- In a robot's forearm drive, a thin gear wheel turns slightly on the hub of a thicker one, pushed by springs to take out backlash. This part keeps the thin wheel on the hub.
- Datum: the hub's end face and axis. The hub is 78 mm outside and 56 mm inside. Six M5 screws on a 68 mm circle pass through it into the shaft, and their heads bear on this part.
- The thin wheel is flush with the hub's face, is 0.1 mm thinner than the hub is long, and must stay free to turn. Eight 4 mm pins pressed into it, 44.5 mm from the axis, must not work out.
- A 55 mm tube turns with the hub inside its bore.
- The mating pinion's teeth come within 52.5 mm of the axis and pass 1 mm beyond the hub's face.
- The housing lies 7 mm from the face, or 10 mm within 90 mm diameter. The nose of the pinion's gearbox lies 6 mm from the face and comes within 47.5 mm of the axis.
- Runs in grease. 1,200 a year.

A flat ring under the six screws can do everything at once: clamp on the hub and lap the thin wheel beside it. Since it bears on the hub's face, the screws can't squeeze the thin wheel, which keeps 0.1 mm of end play and stays free.

The outer diameter is 96 mm. Its edge, at 48 mm radius, covers the pins, which end at 46.5 mm, and so keeps them from backing out. It also stays 4.5 mm clear of the pinion's teeth. The 56 mm bore matches the hub and leaves 0.5 mm round the tube.

At 3 mm thick, with 5 mm screw heads on top, the stack is 8 mm high. That fits the 10 mm of room over the heads, and the ring's rim keeps 4 mm from the housing and 3 mm from the gearbox's nose.

Mild steel is enough, because the spur teeth push hardly at all along the axis. Laser cutting gives the outline, bore and six 5.5 mm holes in one setting. Tumbling removes burrs that could drop into the gears, and the ring is zinc-plated.

CAD program (FreeCAD, mm):

```python
"""J4 keeper."""

import math
import FreeCAD as App
import Part
from FreeCAD import Vector

M5_CLEAR = 5.5


def ring_of(count, pcd):
    turns = [math.radians(360 * k / count) for k in range(count)]
    return [(pcd / 2 * math.cos(t), pcd / 2 * math.sin(t)) for t in turns]


SHEET = 3
J4_BORE = 55
J4_PCD = 68


def plate(d, thickness, *holes):
    """A flat blank with groups of holes (diameter, points)."""
    blank = Part.makeCylinder(d / 2, thickness)
    tools = [Part.makeCylinder(hole_d / 2, thickness + 2, Vector(x, y, -1))
             for hole_d, points in holes for x, y in points]
    return blank.cut(tools)


keeper = plate(96, SHEET, (J4_BORE + 1, [(0, 0)]), (M5_CLEAR, ring_of(6, J4_PCD)))

result = keeper
Part.show(result)
```
